Where a mobile robot backs onto its charging dock, its plastic tail cover has a window. This piece fills the window and lets the dock reach the contacts behind it. Heights are from the floor, distances from the robot's centre.

- Window: 100 wide, from height 88 to 204, corners R6, in a 3 mm ABS wall. The wall's outside is a radius of 577 at the window's foot and leans in 1 degree.
- Inside the cover a steel lip reaches up to height 94, with a gap of 3 mm.
- Dock: a head 58 mm square, centred at 132, enters up to 18 mm; its tongue, 20 x 48 with corners R4, goes on to the contacts.
- Contact block: front face at 551, 80 wide.
- The dock may arrive 1 mm off centre.
- It should look like part of the cover, and must survive knocks from the dock.
- 1,000 a year, with a small tooling budget.

A pocket with a slot in its floor needs sharper detail than the cover's own wall, and at this size an injection mould stays small. ABS matches the cover and can be glued to it.

The face follows the cover's curve and lean, and leaves a 1 mm line round the window. The pocket is 64 mm square at its floor, 3 mm wider than the dock's head on each side, and about 21 deep. Its sides open 3 degrees outward, which guides the head in and frees the mould. The slot is 24 x 52, so the tongue has 2 mm all round. The floor's back is at 552, 1 mm clear of the contact block.

Walls are 3 mm, and the pocket's outer corners are rounded along with the inner ones to keep them even. A 2 mm flange behind the top and sides overlaps the cover by 8 for the glue. It stops at height 96, above the steel lip, so there is none along the bottom.

The model, in CadQuery:

```python
"""Charge panel. Lies flush in the rear cover's window; its flange is glued behind the wall."""

from math import radians, tan
import cadquery as cq

nose_r = 575
cover_t = 3
cover_gap = 3
draft = 1  # the walls lean in, so that the covers leave their tools
deck_z = 223
pocket_w, pocket_z, pocket_y, port_w, port_h = 64, 132, 555, 24, 52
pocket_r, pocket_mouth_r = cover_t / 2, 3  # the pocket's inside corners and its mouth
hatch_w, hatch_h, hatch_z, hatch_r, hatch_line, hatch_lap = 100, 116, 146, 6, 1, 8  # the panel round the charging port
hatch_flange_t, hatch_flange_z = 2, 96  # its flange ends over the skirt's lip
cover_screw_z = 88
skirt_in = 4


def turned(profile):
    """Revolves the (radius, z) profile about z."""
    return cq.Workplane("XZ").polyline(profile).close().revolve(360, (0, 0, 0), (0, 1, 0))


slope = tan(radians(draft))


def skin(z):
    """How far the covers' outside is inset from the outline at this height."""
    return skirt_in - cover_gap - cover_t + (z - cover_screw_z) * slope


tool_z = 60


def drafted_plug(w, h, r, z, y, depth, taper):
    """A rounded block that starts at -y and runs further that way; a negative taper widens it."""
    outline = cq.Sketch().rect(w, h).vertices().fillet(r)
    return cq.Workplane("XZ", origin=(0, -y, z)).placeSketch(outline).extrude(depth, taper=taper)


def tail_cone(inset):
    """What lies inside the tail's curved wall."""
    return turned([(0, tool_z), (nose_r - skin(tool_z) - inset, tool_z), (nose_r - skin(deck_z + 20) - inset, deck_z + 20), (0, deck_z + 20)])


def charge_pocket(grow):
    """The pocket's room, grown by so much; its rounded floor keeps the wall even."""
    return (
        drafted_plug(pocket_w + 2 * grow, pocket_w + 2 * grow, 4 + grow, pocket_z, pocket_y - grow, 30 + grow, -3)
        .faces(">Y")
        .edges()
        .fillet(pocket_r + grow)
    )


def charge_port():
    return drafted_plug(port_w, port_h, 4, pocket_z, pocket_y - cover_t, cover_t, -3)


def skin_opening(body, index):
    """The edges of the pocket's opening in one of the curved faces, counted by area."""
    face = body.faces("%CONE").sort(lambda f: f.Area())[index].val()
    return face.innerWires()[0].Edges()


flange_h = hatch_z + hatch_h / 2 + hatch_lap - hatch_flange_z
flange = (
    drafted_plug(hatch_w + 2 * hatch_lap, flange_h, hatch_r, hatch_flange_z + flange_h / 2, pocket_y, 40, 0)
    .cut(drafted_plug(hatch_w - hatch_lap, 2 * flange_h - 3 * hatch_lap, hatch_r, hatch_flange_z, pocket_y, 40, 0))
    .intersect(tail_cone(cover_t))
    .cut(tail_cone(cover_t + hatch_flange_t))
)

p = (
    drafted_plug(hatch_w - 2 * hatch_line, hatch_h - 2 * hatch_line, hatch_r - hatch_line, hatch_z, pocket_y, 40, 0)
    .cut(tail_cone(cover_t))
    .union(charge_pocket(cover_t))
    .intersect(tail_cone(0))
    .cut(charge_pocket(0))
)
p = p.newObject(skin_opening(p, -2)).fillet(pocket_r)
p = p.newObject(skin_opening(p, -1)).fillet(pocket_mouth_r)

result = p.union(flange).cut(charge_port())
```
